Between the bearing block of an electric cylinder and its motor's adapter plate, 50 mm apart, a housing must surround a shaft coupling 30 mm in diameter and keep both shafts in line within about 0.05 mm. Each neighbour has a 33.99 mm register 2.5 mm long. The block is 53 mm square and has four M6 threads on a 38 mm square, from 5 to 16.5 mm under its face, and a 3 mm dowel hole at x = −23.25. The plate has four M4 screws on a 42 mm circle, at −20° and every 90°, reaching 11 mm in, and a dowel hole at x = +23.25. The motor-side clamp screw must be reached with a 2.5 mm key from the +x side, 7.5 mm above the plate and at y = 10.5, through an opening that an M5 breather then closes. Three 2.6 mm leads pass down the −x face, 6.25 to 12.25 mm off centre. It carries 2.65 N m and the motor's 1.6 kg; 500 are needed yearly.

Alignment decides this part. A single 34 H7 bore, cut right through in one pass, centres both neighbours on the same surface and leaves 2 mm around the coupling. It is milled from 6061-T6 and anodised.

The outside matches the block's 53 mm square. Four 6.6 mm holes for M6 screws run the full length, with counterbores 6.5 mm deep at the plate's end so that the heads lie under the face. The plate's M4 holes are tapped 13 mm deep; at −20° they stand clear of those counterbores and keep 2 mm of wall to the bore.

The access hole is tapped M5 for the breather, with an 8 mm recess for its head; the key, 2.9 mm across its corners, passes the thread's 4.2 mm core. Two channels, 6 mm wide and 3 mm deep, take the leads below the surface. Each end has one dowel hole: a press fit towards the plate and 3.1 mm towards the block, since the dowels only clock the joints.

The part in FreeCAD (millimetres):

```python
"""Coupling housing."""

import math
import FreeCAD as App
import Part
from FreeCAD import Vector

MOTOR_L = 135
PLATE_L = 17
HOUSING_L = 50
Z_PLATE = MOTOR_L
Z_HOUSING = Z_PLATE + PLATE_L
Z_BLOCK = Z_HOUSING + HOUSING_L
LEAD_IN = 0.5
EDGE = 0.3
PITCH = {2: 0.4, 2.5: 0.45, 3: 0.5, 4: 0.7, 5: 0.8, 6: 1}  # ISO coarse
CLEAR = {3: 3.4, 4: 4.5, 6: 6.6}
SINK = {3: 6, 4: 7.5, 6: 10.5}  # counterbores
DOWEL_D = 3
DOWEL_HOLE = 4.1
DOWEL_PILOT = 2.8
DOWEL_DRILL = 5
DOWEL_FREE = DOWEL_D + 0.1  # the hole for a dowel's free end: the spigot centres the joint, and the dowel only clocks it
BODY = 53
CORNER = 5
BOLT_SQUARE, BOLT = 38, 6
BORE = 40  # of the cylinder's barrel; here it only places the dowels
REGISTER_D = 34
DOWEL_AT = ((BODY + BORE) / 4, 0)
DOWEL_OPPOSITE = (-DOWEL_AT[0], 0)  # between block and housing
SLOT_AT = 11.5
SLOT_W = 6.5
SLOT_BAY = 2  # with SLOT_AT and SLOT_W, from the barrel's switch slots; here they only place the lead channels
PORT = 5
PORT_SINK_D = 8
PORT_SINK = 1.2
THRUST_W = 14
SHOULDER_L = 2
Z_BEARING = Z_BLOCK + SHOULDER_L
Z_GLAND = Z_BEARING + THRUST_W
SPACER_L = 5.5
Z_SCREW = Z_GLAND + SPACER_L
JOURNAL_L = 34.5
HOUSING_SINK = 6.5
PLATE_BOLT = 4
PLATE_PCD = 42
PLATE_ANGLE = -20
PLATE_TAP = 13
HUB_L = 11
HUB_GAP = 13
CLAMP_AT = 10.5
Z_SCREW_HUB = Z_SCREW - JOURNAL_L  # it stops on the screw's shoulder
Z_MOTOR_HUB = Z_SCREW_HUB - 2 * HUB_L - HUB_GAP
ACCESS_AT = Z_MOTOR_HUB + HUB_L / 2 - Z_HOUSING  # with the motor bolted on, its hub is clamped through this hole, which the breather then closes
CHANNEL_W = 6
HOUSING_CHANNEL = 3
CHANNEL_AT = SLOT_AT - SLOT_W / 2 - SLOT_BAY + CHANNEL_W / 2
UP, DOWN = Vector(0, 0, 1), Vector(0, 0, -1)


def rims(part, d):
    """The round edges of the given diameter."""
    return [e for e in part.Edges
            if isinstance(e.Curve, Part.Circle) and abs(e.Curve.Radius - d / 2) < 1e-4]


def hole(part, at, way, d, depth):
    return part.cut(Part.makeCylinder(d / 2, depth, at, way))


def lead_in(part, at, way, d, size):
    return part.cut(Part.makeCone(d / 2 + size, d / 2 - size, 2 * size, at, way))


def drill_depth(size, thread):
    return thread + 3 * PITCH[size]


def tapped_hole(part, at, way, size, thread):
    part = hole(part, at, way, size, thread)
    return hole(part, at, way, size - PITCH[size], drill_depth(size, thread))


def sunk_hole(part, at, way, size, sink, through):
    part = hole(part, at, way, SINK[size], sink)
    return hole(part, at, way, CLEAR[size], through)


def dowel_hole(part, at, way, d=DOWEL_D, drilled=DOWEL_DRILL):
    part = hole(part, at, way, d, DOWEL_HOLE)
    part = hole(part, at, way, DOWEL_PILOT, drilled)
    return lead_in(part, at, way, d, EDGE)


def on_circle(d, angles):
    return [(d / 2 * math.cos(math.radians(a)), d / 2 * math.sin(math.radians(a))) for a in angles]


def four(x, y):
    return [(x, y), (-y, x), (-x, -y), (y, -x)]


BOLT_SPOTS = four(BOLT_SQUARE / 2, BOLT_SQUARE / 2)
PLATE_SPOTS = four(*on_circle(PLATE_PCD, [PLATE_ANGLE])[0])


def square_bar(side, length):
    bar = Part.makeBox(side, side, length, Vector(-side / 2, -side / 2, 0))
    corners = [e for e in bar.Edges if e.BoundBox.ZLength > length / 2]
    return bar.makeFillet(CORNER, corners)


def port_hole(part, at, way):
    part = hole(part, at, way, PORT_SINK_D, PORT_SINK)
    return hole(part, at, way, PORT, BODY / 2)


def lead_channels(part, deep, length):
    for y in (CHANNEL_AT, -CHANNEL_AT):
        corner = Vector(-BODY / 2 - deep, y - CHANNEL_W / 2, 0)
        part = part.cut(Part.makeBox(2 * deep, CHANNEL_W, length, corner))
    return part


housing = square_bar(BODY, HOUSING_L)
housing = hole(housing, Vector(0, 0, 0), UP, REGISTER_D, HOUSING_L)
housing = housing.makeChamfer(LEAD_IN, rims(housing, REGISTER_D))
for x, y in BOLT_SPOTS:
    housing = sunk_hole(housing, Vector(x, y, 0), UP, BOLT, HOUSING_SINK, HOUSING_L)
for x, y in PLATE_SPOTS:
    housing = tapped_hole(housing, Vector(x, y, 0), UP, PLATE_BOLT, PLATE_TAP)
housing = port_hole(housing, Vector(BODY / 2, CLAMP_AT, ACCESS_AT), Vector(-1, 0, 0))
housing = lead_channels(housing, HOUSING_CHANNEL, HOUSING_L)
housing = dowel_hole(housing, Vector(*DOWEL_OPPOSITE, HOUSING_L), DOWN, DOWEL_FREE)
housing = dowel_hole(housing, Vector(*DOWEL_AT, 0), UP)

result = housing
Part.show(result)
```
